For the moving jaw of a carton clamp we need a gripping surface that holds cardboard without crushing it.

The jaw is a painted aluminium plate, 480 mm wide. Measured from its lower edge and its centre line, it has 50 mm holes at heights of 77, 172, 267 and 362 mm, 108 mm to each side. Guides and a nut stand out of the same face from about 450 mm up, so cartons touch only below that.

The jaw presses with 1178 N. An equal force acts from the far side, and together the two surfaces must carry a 22 kg carton through fast swings, which takes 450 N along the faces. There are two such jaws on each of 800 clamps a year. Surfaces wear, so make replacement simple.

Two faces pressed with 1178 N must hold 450 N, so they need a friction of at least 450 / (2 × 1178) = 0.19. Rubber on cardboard gives about 0.6, three times that. The pad is a 5 mm sheet of NBR, bonded to the jaw over its whole back and cut on a steel-rule die.

It is as wide as the jaw, 480 mm, and 337 mm high. From the jaw's lower edge it ends exactly where the top row of holes begins, well below the guides.

Six 50 mm holes match the three lower rows, since rubber there would have neither backing nor glue. They cost 7% of the area. What is left, 0.15 m², presses on the carton with only 8 kPa, which cardboard bears.

The corners have a 3 mm radius. A worn pad is peeled off and a new one bonded on, lined up by the holes.

CAD program (CadQuery, mm):

```python
"""Moving jaw pad, drawn about its middle, which lies on the jaw's centre line, 168.5 mm above the jaw's lower edge; y points up, and the face at z = 5 is bonded to the jaw.
The heights in JAW count from the robot's tool disc, 612 mm above that edge."""

import cadquery as cq


class JAW:
    wide = 480
    hole = 50
    columns = 216
    rows = (-250, -345, -440, -535)
    pad = (-275, -612)
    pad_thick = 5


JAW_HOLES = [(side * JAW.columns / 2, z) for side in (-1, 1) for z in JAW.rows]

# On the gripping face, and pierced like its jaw
holes = [(y, z - sum(JAW.pad) / 2) for y, z in JAW_HOLES if z < JAW.pad[0]]
pad = (
    cq.Workplane("XY")
    .box(JAW.wide, JAW.pad[0] - JAW.pad[1], JAW.pad_thick, centered=(True, True, False))
    .edges("|Z")
    .fillet(3)
    .cut(cq.Workplane("XY").pushPoints(holes).circle(JAW.hole / 2).extrude(JAW.pad_thick))
)

result = pad
```
